- Job: body-side half of a subframe's side rail. Welded edge to edge to the road-side half, it makes the closed box that carries everything else.
- Datum: rail axis at the knee; x outboard, y forward, z toward the body.
- Mating edges, y: inner x / outer x / z: −322: −54.3/−13.3/−24.5; −280: −49.9/−8.9/−24.5; −240: −42/−3/−24.5; −205: −37/−0.5/−19.5; −160: −35/3/−9.5; −110: −32/9/0.5; −62: −27/17.5/3.5; −4: ∓22.5/3.5; 44: −22.5/21.5/3.5; 102: −22.5/17.5/3.5; 150 to 230: −22.5/11.5/3.5. Smooth between.
- A tower stands on the face z = 22.5, y 27 to 121; an engine seat laps it at y −57 to 22.
- The last 33 mm or so enters a node whose shell lies over z = −8.
- The front end is shut in a console.
- An 18 mm boss passes through at (−26.9, −255.6).
- Twist: 576 N·m, from 8,000 N of cornering at an arm pivot 72 mm to the road side of the axis. Road salt.
- 200,000 a year per hand.

As a closed box the rail takes the twist easily. With its partner this half encloses about 1,100 mm² at the waist, so 3.42 mm S355MC sees 576,000/(2 × 1,100 × 3.42) ≈ 77 MPa of shear.

The seam and the two seats fix the depth: the channel is 19 mm deep in front and 16.5 mm at the rear. That is shallow enough to blank, form, trim and pierce. The walls have 3° of draft and the outer corners an 8 mm radius. Both ends stay open, so no end wall has to be drawn.

The section changes along smooth curves through the given stations, without overshooting them. Each edge is trimmed 0.05 mm short of the seam, which leaves a 0.1 mm gap for laser welding.

The only hole is 18.2 mm, 0.1 mm a side over the boss.

The part in CadQuery (millimetres):

```python
"""Rail back right, as seen from ahead of the car.

It is drawn with x outboard; the last line mirrors it, so x runs inboard in the result.
"""

from math import cos, radians, sin, tan
import cadquery as cq

STOUT = 3.42
FIT = 0.1
DRAFT = 3  # of the walls, in degrees
LEAN = tan(radians(DRAFT))
TOE = 6
RAIL_H, RAIL_IN, RAIL_R = 22.5, -22.5, 8  # half depth and inner wall ahead of the knee
RISE, END_H, END_W = 28, 20, 20.5  # it steps toward the road; half depth and half width of its rear end
RAIL_ROWS = [  # y, inner wall, outer wall, middle plane, half depth
    *[(y, y * tan(radians(TOE)) - END_W, y * tan(radians(TOE)) + END_W, RISE, END_H) for y in (-322, -300, -280)],
    (-240, -42, -3, RISE, END_H), (-205, -37, -0.5, 23, 20), (-160, -35, 3, 13, 21),
    (-110, -32, 9, 3, 22), (-62, -27, 17.5, 0, RAIL_H), (-4, RAIL_IN, 22.5, 0, RAIL_H),
    *[(y, RAIL_IN, outer, 0, RAIL_H) for y, outer in ((44, 21.5), (102, 17.5))],  # the tower stands here
    *[(y, RAIL_IN, 11.5, 0, RAIL_H) for y in (150, 230)]]
RAIL_SECTIONS, SEAM = 47, 3.5  # the seam lies this far from the middle plane, toward the body
RAIL_BOSS_AT, RAIL_BOSS_HOLE = 257, 18.2


def rounded(plane, corners):
    """The closed wire through corners (x, y, radius), the first of them sharp."""
    outline = plane.moveTo(*corners[0][:2])
    for a, b, c in zip(corners, corners[1:], corners[2:] + corners[:1]):
        if b[2] == 0:
            outline = outline.lineTo(*b[:2])
            continue
        corner = cq.Vector(b[0], b[1], 0)
        u = cq.Vector(b[0] - a[0], b[1] - a[1], 0).normalized()
        v = cq.Vector(c[0] - b[0], c[1] - b[1], 0).normalized()
        half_turn = u.getAngle(v) / 2
        start = corner - u * (b[2] * tan(half_turn))
        middle = corner + (v - u).normalized() * (b[2] / cos(half_turn) - b[2])
        end = corner + v * (b[2] * tan(half_turn))
        outline = outline.lineTo(start.x, start.y).threePointArc((middle.x, middle.y), (end.x, end.y))
    return outline.close().val()


def rail_at(y):
    """The rail's sizes at y, on curves that pass through its rows and never overshoot them."""
    rates = [[(v - u) / (b[0] - a[0]) for u, v in zip(a, b)] for a, b in zip(RAIL_ROWS, RAIL_ROWS[1:])]
    slopes = [rates[0], *([2 * p * q / (p + q) if p * q > 0 else 0 for p, q in zip(a, b)] for a, b in zip(rates, rates[1:])), rates[-1]]
    k = sum(row[0] < y for row in RAIL_ROWS[1:-1])
    step = RAIL_ROWS[k + 1][0] - RAIL_ROWS[k][0]
    t = (y - RAIL_ROWS[k][0]) / step
    return [a + t * t * (3 - 2 * t) * (b - a) + t * (1 - t) * step * ((1 - t) * p - t * q)
            for a, b, p, q in zip(*RAIL_ROWS[k:k + 2], *slopes[k:k + 2])][1:]


def rail_half(sizes, inset, rim):
    """Corners (x, z, radius) of the half toward the body, crown up, from rim to rim."""
    inner, outer, middle, high = sizes
    crown = high - SEAM - inset
    shoulder = inset / cos(radians(DRAFT)) + crown * LEAN
    wall = inset + rim * LEAN
    base = SEAM - middle
    return [
        (inner + wall, base + rim, 0),
        (inner + shoulder, base + crown, RAIL_R - inset),
        (outer - shoulder, base + crown, RAIL_R - inset),
        (outer - wall, base + rim, 0),
    ]


def along_rail():
    rear, front = RAIL_ROWS[0][0], RAIL_ROWS[-1][0]
    sections = []
    for k in range(RAIL_SECTIONS):
        y = rear + (front - rear) * k / (RAIL_SECTIONS - 1)
        sizes = rail_at(y)
        corners = rail_half(sizes, 0, FIT / 2) + rail_half(sizes, STOUT, FIT / 2)[::-1]
        sections.append(rounded(cq.Workplane("XZ", origin=(0, y, 0)), corners))
    return cq.Workplane(obj=cq.Solid.makeLoft(sections))


def make_rail_back():
    boss = (-RAIL_BOSS_AT * sin(radians(TOE)), -RAIL_BOSS_AT * cos(radians(TOE)))
    hole = cq.Workplane("XY").moveTo(*boss).circle(RAIL_BOSS_HOLE / 2).extrude(75, both=True)
    return along_rail().cut(hole)


result = make_rail_back().mirror("YZ")
```
